The largest ring of a telescoping stool's column stands on the base and carries the next ring, which is pushed in from below by hand, rises 46.5 mm, locks with a 4.3° clockwise twist and brings 1,000 N. Heights are from this ring's foot: the inner ring is 118.3 mm in radius there, with 0.7 mm ribs and a 1° upward taper, and has 18 pins, 6.6 mm thick with an upward tail that ends 6.2 mm above the pin's middle, reaching 122.5 mm radius at 6.5 mm above its own foot; they stand in threes, 24 mm apart, about 30°, 90° and so on, five parallel to each of +x and −x and four to each of +y and −y. The base has a 2.5 mm floor with windows from 118.9 to 123.1 mm radius at every 60° (18.3 mm wide at 0° and 180°, the others 14.3 mm) and a wall of 124.7 mm inside radius; shut, the seat lies at 66 mm, with ribs down to 54.5 mm between the pin groups. Outdoor use; 200,000 a year.

Eighteen pins share 1,000 N, 56 N each. In a 2.8 mm wall that is 56 / (6.6 × 2.8) = 3 MPa of bearing pressure, which PP carries.

Each pin gets a slot, 7.4 mm wide where the slide meets the wall squarely, with a curved roof that starts it on its way to a pocket 9 mm to the side, behind a 1.4 mm lip. The slot's foot is closed by a bridge, so that the inner ring cannot drop out before the base is on. A groove 1.7 mm deep behind the bridge lets the pin in, and it snaps over the last 0.7 mm.

The pins point four ways, so the injection mould has four slides and the slots follow them. The bore tapers by 1° to leave its core. This leaves 0.4 mm beside the inner ring's ribs when open and 1.2 mm when shut.

The ring is 64.5 mm high. Notches 13 mm deep between the groups clear the seat's ribs. Six barbed tabs stand below these plain panels, which can give as they snap in; the two wide ones key the base.

CAD program (FreeCAD, mm):

```python
"""Bottom ring."""

import FreeCAD as App
import Part
from FreeCAD import Vector
from math import asin, cos, degrees, radians, sin, sqrt, tan

JOINTS, GROUPS = 8, 6
SLEEVE_R, STEP = 85.4, 4.7  # outside of the wall at a ring's foot; the largest fits in the seat
RING_H, PITCH = 64.5, 46.5
CONE = tan(radians(1))
WALL = 2.8
RIB, BEAD, BEAD_W, BEAD_R = 0.7, 1.3, 2.4, 1
CREST_W, CREST_FOOT_W, CREST_R, NOTCH = 70, 74, 3, 13
SLOT_PITCH, SHIFT = 24, 9  # from slot to slot, and from a pocket to its slot
SLOT_W, PIN_D = 7.4, 6.6  # the slot is wider than its pin
PIN_Z = 6.5
LIP, LIP_R = 1.4, 0.5
ROOF = 8.8
ROOF_R = 6
BORDER_L, BORDER_R, SIDE_RIB_X = 1.8, 2.4, 34
GROOVE = 1.7  # pins enter by grooves behind the bridges at the slots' feet
TAB_WIDTHS, TAB_H, TAB_BARB = (18, 14, 14), 4.2, 1.3  # two opposite tabs are wider and key the base; the whole panel gives for a tab
POCKET_Z, NOTCH_Z = PIN_Z + PITCH, RING_H - NOTCH
CELLS = (-SLOT_PITCH, 0, SLOT_PITCH)
SLIDES = ((0, (-60, SLOT_PITCH / 2), (30, 0)), (90, (-60, 0), (30, SLOT_PITCH / 2)))
REACH, FAR = 16, 200  # of a slide's punches, to each side of the wall; and of its outline
PLATE = 2.5
DRAFT = tan(radians(0.75))
SEAT_R = 128


def radius(n):
    return SLEEVE_R + n * STEP


def bearing(n):
    """The radius at which ring n carries the pins of the ring inside it."""
    return radius(n) - CONE * POCKET_Z - 1


def twist(n):
    """Degrees that ring n turns in the next ring, from the pockets to the slots."""
    return round(degrees(SHIFT / bearing(n + 1)), 1)


def polygon(points):
    return Part.makePolygon([*points, points[0]])


def turned(*points, lean=0):
    """A solid of revolution through (r, z) points; it narrows upward by lean."""
    profile = [Vector(r and r - lean * z, 0, z) for r, z in points]
    return Part.Face(polygon(profile)).revolve(Vector(0, 0, 0), Vector(0, 0, 1), 360)


def band(r0, r1, z0, z1, lean=CONE):
    return turned((r0, z0), (r1, z0), (r1, z1), (r0, z1), lean=lean)


def finger(section, width, z0, z1, x=0):
    """A strip of a turned section on the -y side: width at z0, and drafted toward z1."""
    tip = width / 2 - abs(z1 - z0) * DRAFT
    corners = [(x - width / 2, z0), (x + width / 2, z0), (x + tip, z1), (x - tip, z1)]
    face = Part.Face(polygon([Vector(px, 0, pz) for px, pz in corners]))
    return face.extrude(Vector(0, -2 * SEAT_R, 0)).common(section)


def corner(before, point, after, size):
    """The start, the middle and the end of the arc that rounds a corner."""
    u, v = (before - point).normalize(), (after - point).normalize()
    half = u.getAngle(v) / 2
    middle = (u + v).normalize() * (size / sin(half) - size)
    return point + u * (size / tan(half)), point + middle, point + v * (size / tan(half))


def outlined(parts):
    """A face bounded by arcs of three points and by single points, with lines between them."""
    edges = []
    for part, following in zip(parts, parts[1:] + parts[:1]):
        if len(part) == 3:
            edges.append(Part.Arc(*part).toShape())
        if part[-1].distanceToPoint(following[0]) > 1e-6:
            edges.append(Part.LineSegment(part[-1], following[0]).toShape())
    return Part.Face(Part.Wire(edges))


def angle_of(n, group, x):
    """Degrees round ring n to a place x from the middle of a group."""
    return group + degrees(asin(x / bearing(n)))


def across(n, angle):
    return bearing(n) * sin(radians(angle))


def groups(slide):
    return [a for a in (k * 360 / GROUPS - slide[0] for k in range(GROUPS // -2, GROUPS // 2)) if slide[1][0] <= a <= slide[2][0]]


def pockets(n, slide):
    return [angle_of(n, a, x) - twist(n - 1) / 2 for a in groups(slide) for x in CELLS if slide[1] < (a, x) < slide[2]]


def slant(angle):
    """Pins and pockets that lie well aslant are narrowed, so that they still look round on the wall."""
    return cos(radians(angle)) if abs(angle) > 25 else 1


def slot_width(n, angle):
    """Across the slide, for the slot beside the pocket at an angle."""
    lean = cos(radians(angle + twist(n - 1)))
    return PIN_D * slant(angle) * lean / cos(radians(angle)) + (SLOT_W - PIN_D) / lean


def wedge(n, slide):
    """The space round ring n that belongs to a slide."""
    ends = [radians(angle_of(n, *end)) for end in slide[1:]]
    corners = [(0, 0)] + [(4 * SEAT_R * sin(a), -4 * SEAT_R * cos(a)) for a in ends]
    face = Part.Face(polygon([Vector(x, y, -2 * RING_H) for x, y in corners]))
    return face.extrude(Vector(0, 0, 4 * RING_H))


def crests(n, slide, inset=0, low=NOTCH_Z, high=RING_H):
    """A block under the top edge of ring n: a crest over each group, and notches between."""
    corners = ((-CREST_FOOT_W / 2, low), (-CREST_W / 2, high), (CREST_W / 2, high), (CREST_FOOT_W / 2, low))
    edge = [(across(n, angle_of(n, a, x)), z) for a in groups(slide) for x, z in corners]
    points = [(FAR, -10), (FAR, low), *edge[::-1], (-FAR, low), (-FAR, -10)]
    points = [Vector(x, -radius(n) / 4, z) for x, z in points]
    rounded = [corner(*three, CREST_R) for three in zip(points[1:], points[2:-2], points[3:])]
    outline = outlined([(p,) for p in points[:2]] + rounded + [(p,) for p in points[-2:]])
    if inset:
        outline = outline.makeOffset2D(-inset)
    return outline.extrude(Vector(0, -radius(n), 0))


def hoop(inner, outer, height):
    """A ring's wall with a rounded top edge."""
    wall = band(inner, outer, 0, height)
    top = [e for e in wall.Edges if e.BoundBox.ZMin > height - 0.01]
    return wall.makeFillet(BEAD_R, [max(top, key=lambda e: e.Curve.Radius)])


def hook(n, angle):
    """A slot, its cam roof, and the pocket behind a lip, carried along the slide; the seated pin is at the origin of the outline."""
    shift, width = across(n, angle + twist(n - 1)) - across(n, angle), slot_width(n, angle)
    half, floor = SLOT_W * slant(angle) / 2, -PIN_D / 2
    left, right = shift - width / 2, shift + width / 2
    middle, lip, foot = floor + half, floor + LIP, floor - PITCH + width / 2
    roof_r = ROOF_R * slant(angle)
    origin = Vector(across(n, angle), REACH - bearing(n) * cos(radians(angle)), POCKET_Z)

    def at(x, z):
        return origin + Vector(x, 0, z)

    # the lip's rounding touches the pocket's circle
    lip_x = sqrt((half + LIP_R) ** 2 - (middle - lip + LIP_R) ** 2)
    part = half / (half + LIP_R)
    touch = at(part * lip_x, middle + part * (lip - LIP_R - middle))
    top, centre = at(lip_x, lip), at(lip_x, lip - LIP_R)
    crown = centre + ((touch - centre) + (top - centre)).normalize() * LIP_R
    outline = outlined([
        corner(at(right, foot), at(right, ROOF), at(0, ROOF), roof_r),
        corner(at(0, ROOF), at(-half, ROOF), at(-half, middle), half),
        (at(-half, middle), at(0, floor), touch),
        (touch, crown, top),
        corner(top, at(left, lip), at(left, foot), LIP_R),
        (at(left, foot), at(shift, floor - PITCH), at(right, foot)),
    ])
    return outline.extrude(Vector(0, -2 * REACH, 0))


def grooves(n, slide):
    """The pins' way in, behind the bridges at the slots' feet."""
    r = radius(n) - WALL
    section = band(r - 1, r + GROOVE, 0, PIN_Z)
    return [finger(section, slot_width(n, a) - 0.2, 0, PIN_Z, across(n, a + twist(n - 1))) for a in pockets(n, slide)]


def tab(width):
    """It snaps through the base; its sides slant, so that any slide draws off it."""
    r, catch = radius(JOINTS), -PLATE - 0.2
    side = radians(58)

    def outline(inset, z):
        low, high = inset, 2 * WALL - inset
        foot, tip = [width / 2 - y / tan(side) - inset / sin(side) for y in (low, high)]
        y = r - WALL - 0.5
        return polygon([Vector(-foot, y + low, z), Vector(foot, y + low, z), Vector(tip, y + high, z), Vector(-tip, y + high, z)])

    section = turned((r - WALL, 0), (r, 0), (r, catch), (r + TAB_BARB, catch), (r + TAB_BARB, catch - 0.4), (r - 0.2, -TAB_H), (r - WALL + 0.3, -TAB_H))
    return Part.makeLoft([outline(0, 0), outline(TAB_H * tan(radians(1)), -TAB_H)], True, True).common(section)


def slots(n, slide):
    return [hook(n, a) for a in pockets(n, slide)]


def spun(body, *angles):
    """Copies of a body, turned about the ring's axis."""
    return [body.rotated(Vector(0, 0, 0), Vector(0, 0, 1), a) for a in angles]


def both_sides(slide, bodies):
    """The bodies of a slide, and those of the slide opposite."""
    solids = []
    for body in bodies:
        solids += spun(body, slide[0], slide[0] + 180)
    return solids


def all_crests(n, *sizes):
    """The crests of all slides, joined round the ring."""
    blocks = []
    for slide in SLIDES:
        blocks += both_sides(slide, [crests(n, slide, *sizes).common(wedge(n, slide))])
    return blocks[0].multiFuse(blocks[1:]).removeSplitter()


def ribs(n, slide):
    """Blocks through the wall of ring n, beside the slots and at the groups' sides."""
    r = radius(n)
    places = [(a + twist(n - 1), -SLOT_W / 2 - BORDER_L, SLOT_W / 2 + BORDER_R) for a in pockets(n, slide)]
    places += [(angle_of(n, a, -SIDE_RIB_X), -BORDER_L / 2, BORDER_L / 2) for a in groups(slide) if slide[1] < (a, -SIDE_RIB_X) < slide[2]]
    blocks = []
    for a, *sides in places:
        left, right = [across(n, angle_of(n, a, x)) for x in sides]
        blocks.append(Part.makeBox(right - left, r, 3 * RING_H, Vector(left, -1.5 * r, -1.5 * RING_H)))
    return blocks


def waste(n):
    """What the slides take off the full wall of ring n: the notches, and the panels inside the bead and between the ribs."""
    r = radius(n)
    # the seam of the notches' floor lies under a crest
    floor = spun(hoop(r - STEP, r + BEAD + 0.05, NOTCH_Z), 180 / GROUPS)[0]
    notches = (
        band(r - STEP + 0.5, r + STEP, NOTCH_Z - BEAD_R - 0.1, RING_H + 0.1)
        .cut(all_crests(n, 0, NOTCH_Z - BEAD_R - 0.2, RING_H + 0.2))
        .cut(floor)
    )
    # leaves the ribs, which fade into the crests; the seam of the core lies under a rib
    core = turned((0, -10), (r, -10), (r, NOTCH_Z - 3), (r + 2 * RIB, RING_H), (0, RING_H), lean=CONE)
    core = spun(core, twist(n - 1) / 2 - 90)[0]
    blocks = [block for slide in SLIDES for block in both_sides(slide, ribs(n, slide))]
    kept = band(0, r + RIB, -10, RING_H).common(core.multiFuse(blocks))
    # leaves the bead
    panels = all_crests(n, BEAD_W).cut(kept)
    return [notches, panels]


n = 8

r = radius(n)
ring = hoop(r - WALL, r + BEAD, RING_H)
for body in waste(n):
    ring = ring.cut(body)

# a pip in each notch
pip = turned((0, -1), (1.1, -1), (1, 1.4), (0.5, 2.2), (0, 2.2)).translated(Vector(r - WALL / 2 - 0.3, 0, NOTCH_Z))
ring = ring.multiFuse(spun(pip, *[k * 360 / GROUPS for k in range(GROUPS)]))

for k, width in enumerate(TAB_WIDTHS):
    ring = ring.multiFuse(spun(tab(width), 90 + k * 360 / GROUPS, 270 + k * 360 / GROUPS))

for slide in SLIDES:
    ring = ring.cut(both_sides(slide, slots(n, slide)))
    ring = ring.cut(both_sides(slide, grooves(n, slide)))

result = ring.removeSplitter()
Part.show(result)
```
